We need the frame of a pair of locking pliers, which is also the grip under the palm. Datum: the moving jaw's pivot, x rearward, y toward the palm, in mm.

- Moving jaw: 6 thick, turns at (0, 0) on a rivet with a 5.85 shank and a 5.3 tenon. It pulls forward and down with 6.2 kN.
- Fixed jaw: tang 6.2 thick, joined for good, with a flush 5 mm rivet at (−21.5, 6.5). The work pushes it up with 2 kN, 77 ahead of the pivot.
- Threaded bush: 9.5 across, 8.5 long, from x = 101 on the axis y = 2. It is pushed rearward with 4.6 kN.
- Toggle link: 4 thick. Its round foot, 6.8 in radius, slides along y = 2 from x = 70 to 93 and presses up with 2.2 kN. A peg 2 high on one side must stay captive.
- Return spring: hooks on at (52, 6), up to 19 N.

Damp, oily workshops. 20,000 a year.

Everything hangs on one line of pull between the jaws and the bush, so I make a single channel of 2 mm 16MnCr5, blanked, pressed and pierced. It is carburised after forming, because the soft sheet must first curl and close. Bare, this steel would rust in the damp, so it is nickel-plated after hardening.

- **Front:** a 6.3 mm gap gives the moving jaw 0.15 mm a side and the tang 0.05 mm a side for brazing.
- **Rear:** a round back of 5 mm inside radius, 14 mm wide outside, whose floor lies 6.8 mm above the screw's axis. The link's foot bears there.
- **Lips:** they close to 4.6 mm, which guides the 4 mm link and leaves a ledge under its peg.
- **Sleeve:** curled round the bush with a 0.4 mm seam. Brazed over about 250 mm², it carries 4,600 / 250 = 18 MPa.
- **Spring tab:** lanced from the back and leaning rearward, so the hook draws up to its root.

The two holes at the pivot differ, 5.85 and 5.3 mm, to suit the shouldered rivet.

The model, in FreeCAD:

```python
"""Fixed handle."""

import math

import FreeCAD as App
import Part
from FreeCAD import Vector

PIVOT_A = (0, 0)
SCREW_Y = 2
JAW_RIVET = (-21.5, 6.5)
PLATE = 6
SIDE_PLAY = 0.15
FRAME_SHEET = 2
LINK_SHEET = 4
BARREL_HALF = 7
FRAME_HALF = PLATE / 2 + SIDE_PLAY + FRAME_SHEET
BACK_Y, BARREL_R = 10.8, BARREL_HALF - FRAME_SHEET
LIP_STEP, LIP_PINCH = 12.8, BARREL_R - LINK_SHEET / 2 - 2 * SIDE_PLAY  # the lips step in to the link, and are the ledge under its peg
SLEEVE_X, SLEEVE_LENGTH, BUSH_D, SEAM = 101, 8.5, 9.5, 0.4
FIXED_BACK = [(-35, 19.1, 0), (-1, 16.8, 120), (33, BACK_Y, 120), (115, BACK_Y, 0)]
FIXED_ROWS = [(-34, FRAME_HALF, 0, 0, 38), (5, FRAME_HALF, 0, 0, 32), (56, BARREL_HALF, 0, 0, 18.5),
              (64, BARREL_HALF, 0, LIP_PINCH, 18.5), (93, BARREL_HALF, 0, LIP_PINCH, 18.5), (SLEEVE_X + 0.5, 6.9, 1.9, LIP_PINCH, 18.5)]
FIXED_SIDE = [(-27, 22, 0), (-31.5, 17, 4), (-31.5, 5, 25), (-25, -10.5, 16), (-13, -15.8, 16), (16, -8, 90), (50, -5.6, 60), (63.5, -7, 20), (97.5, -7, 3), (SLEEVE_X, -2.5, 0), (SLEEVE_X, 22, 0)]
TAB_X, TAB_LENGTH, TAB_WIDTH, TAB_ANGLE, TAB_R = 45, 9, 2.5, 55, 3  # spring tab
PIVOT_D = 6
PLAY = 0.15
RIVET_HOLES = (PIVOT_D - PLAY, 5.3)
FLUSH_HOLE, FLUSH_HEAD = 5, 7


def corner(before, point, after):
    """The start, middle, end and centre of the arc that rounds an (x, y, corner radius) point."""
    tip, radius = Vector(*point[:2]), point[2]
    back = (Vector(*before[:2]) - tip).normalize()
    ahead = (Vector(*after[:2]) - tip).normalize()
    inward = (back + ahead).normalize()
    half_angle = back.getAngle(ahead) / 2
    reach = radius / math.tan(half_angle)
    centre = tip + inward * (radius / math.sin(half_angle))
    return tip + back * reach, centre - inward * radius, tip + ahead * reach, centre


def outline(points):
    """A closed line through (x, y, corner radius) points."""
    first = Vector(*points[0][:2])
    edges, here = [], first
    for before, point, after in zip(points, points[1:], points[2:] + points[:1]):
        if point[2]:
            start, middle, end, _ = corner(before, point, after)
            edges.append(Part.makeLine(here, start))
            edges.append(Part.Arc(start, middle, end).toShape())
            here = end
        else:
            tip = Vector(*point[:2])
            edges.append(Part.makeLine(here, tip))
            here = tip
    edges.append(Part.makeLine(here, first))
    return Part.Wire(edges)


def extrude_both(wire, distance):
    """A flat XY outline, extruded by distance each way."""
    face = Part.Face(wire)
    face.translate(Vector(0, 0, -distance))
    return face.extrude(Vector(0, 0, 2 * distance))


def trough(origin, half, sunk, pinch, depth, slant, lipped):
    """A channel's section: a round back at the origin, walls along -Y."""

    def at(x, y):
        return origin + Vector(0, -x, -y)

    crowns, walls = [], []
    for inset in (0, FRAME_SHEET):
        wall, lip, crown, step = half - inset, half - pinch - inset, sunk + inset * slant, LIP_STEP - 0.4 * inset
        bend = [(step - 1, wall), (step, wall), (step, lip), (step + 1, lip)] if lipped else []
        crowns.append(at(crown, 0))
        walls.append([(crown + wall, wall), *bend, (depth, lip)])
    outer, inner = [[at(x, y) for x, y in points] for points in walls]
    outer_low, inner_low = [[at(x, -y) for x, y in points] for points in walls]

    def follow(points):
        if lipped:
            curve = Part.BezierCurve()
            curve.setPoles(points)
            return curve.toShape()
        return Part.makeLine(points[0], points[-1])

    return Part.Wire([
        Part.Arc(outer_low[0], crowns[0], outer[0]).toShape(),
        follow(outer),
        Part.makeLine(outer[-1], inner[-1]),
        follow(inner[::-1]),
        Part.Arc(inner[0], crowns[1], inner_low[0]).toShape(),
        follow(inner_low),
        Part.makeLine(inner_low[-1], outer_low[-1]),
        follow(outer_low[::-1]),
    ])


def crown_at(back, x):
    """The y of a channel's back at x, and its length per unit of x there."""
    for before, point, after in zip(back, back[1:], back[2:]):
        start, middle, end, centre = corner(before, point, after)
        if x < start.x:
            break
        if x <= end.x:
            rise = math.copysign(math.sqrt(point[2] ** 2 - (x - centre.x) ** 2), middle.y - centre.y)
            return centre.y + rise, point[2] / abs(rise)
    else:
        before, point = back[-2:]
    slope = (point[1] - before[1]) / (point[0] - before[0])
    return before[1] + slope * (x - before[0]), math.hypot(1, slope)


def channel(back, rows):
    """A sheet channel that opens toward -Y, blended from row to row."""
    spans = []
    for first, last in zip(rows, rows[1:]):
        sections = []
        for f in (0, 0.2, 0.4, 0.6, 0.8, 1):
            x = first[0] + f * (last[0] - first[0])
            y, slant = crown_at(back, x)
            sizes = [a + (b - a) * f * f * (3 - 2 * f) for a, b in zip(first[1:], last[1:])]
            sections.append(trough(Vector(x, y, 0), *sizes, slant=slant, lipped=last[3] > 0))
        spans.append(Part.makeLoft(sections, True, False, False, 8))
    return spans[0].multiFuse(spans[1:])


def pressing(back, rows, side):
    """A sheet channel trimmed to its side view."""
    return channel(back, rows).common(extrude_both(outline(side), 2 * BARREL_HALF))


def stepped_hole(holes):
    """The holes for a shouldered rivet: the shank's in the near wall, the tenon's in the far one."""
    shank, tenon = [
        Part.makeCylinder(d / 2, 2 * BARREL_HALF, Vector(*PIVOT_A), Vector(0, 0, way))
        for d, way in zip(holes, (1, -1))
    ]
    return shank.fuse(tenon)


def spring_tab():
    """The spring tab. It leans rearward, so the spring's hook draws up to its root."""
    top = BACK_Y - 0.1 * FRAME_SHEET
    outer_r = TAB_R + FRAME_SHEET
    straight = TAB_LENGTH - 0.5 - math.radians(TAB_ANGLE) * (TAB_R + FRAME_SHEET / 2)

    def on_bend(radius, angle):
        a = math.radians(angle)
        return Vector(TAB_X + 0.5 + radius * math.sin(a), top - outer_r + radius * math.cos(a))

    lean = math.radians(TAB_ANGLE)
    along = Vector(math.cos(lean), -math.sin(lean)) * straight
    root_top = Vector(TAB_X - 0.5, top)
    root_bottom = Vector(TAB_X - 0.5, top - FRAME_SHEET)
    outer_start, outer_end = on_bend(outer_r, 0), on_bend(outer_r, TAB_ANGLE)
    inner_start, inner_end = on_bend(TAB_R, 0), on_bend(TAB_R, TAB_ANGLE)
    wire = Part.Wire([
        Part.makeLine(root_top, outer_start),
        Part.Arc(outer_start, on_bend(outer_r, TAB_ANGLE / 2), outer_end).toShape(),
        Part.makeLine(outer_end, outer_end + along),
        Part.makeLine(outer_end + along, inner_end + along),
        Part.makeLine(inner_end + along, inner_end),
        Part.Arc(inner_end, on_bend(TAB_R, TAB_ANGLE / 2), inner_start).toShape(),
        Part.makeLine(inner_start, root_bottom),
        Part.makeLine(root_bottom, root_top),
    ])
    return extrude_both(wire, TAB_WIDTH / 2)


def tab_window(floor):
    """What the lance opens in the back, down to the y of floor. Its end is round."""
    width = TAB_WIDTH + SEAM
    box = Part.makeBox(TAB_LENGTH, 2 * BACK_Y, width, Vector(TAB_X, floor, -width / 2))
    end_edges = [
        e for e in box.Edges
        if all(v.X > TAB_X + TAB_LENGTH / 2 for v in e.Vertexes)
        and abs(e.Vertexes[0].Y - e.Vertexes[1].Y) > BACK_Y
    ]
    return box.makeFillet(TAB_WIDTH / 2, end_edges)


def pierced_body(rows, side):
    """The fixed handle's channel, with the spring tab and the holes for pivot A and the flush rivet."""
    body = (
        pressing(FIXED_BACK, rows, side)
        .cut(tab_window(0))
        .fuse(spring_tab())
        .cut(stepped_hole(RIVET_HOLES))
    )
    head_r = FLUSH_HEAD / 2 + 1
    for s in (1, -1):
        start, inward = Vector(*JAW_RIVET, s * (FRAME_HALF + 1)), Vector(0, 0, -s)
        hole = Part.makeCylinder(FLUSH_HOLE / 2, FRAME_HALF, start, inward)
        countersink = Part.makeCone(head_r, 0, head_r, start, inward)
        body = body.cut(hole.fuse(countersink))
    return body


# sleeve, curled round the bush
seam = Part.makeBox(SLEEVE_LENGTH, BUSH_D, SEAM, Vector(SLEEVE_X, SCREW_Y - BUSH_D, -SEAM / 2))
sleeve_start, sleeve_axis = Vector(SLEEVE_X, SCREW_Y, 0), Vector(1, 0, 0)
sleeve = (
    Part.makeCylinder(BUSH_D / 2 + FRAME_SHEET, SLEEVE_LENGTH, sleeve_start, sleeve_axis)
    .cut(Part.makeCylinder(BUSH_D / 2, SLEEVE_LENGTH, sleeve_start, sleeve_axis))
    .cut(seam)
)

result = pierced_body(FIXED_ROWS, FIXED_SIDE).fuse(sleeve).removeSplitter()
Part.show(result)
```
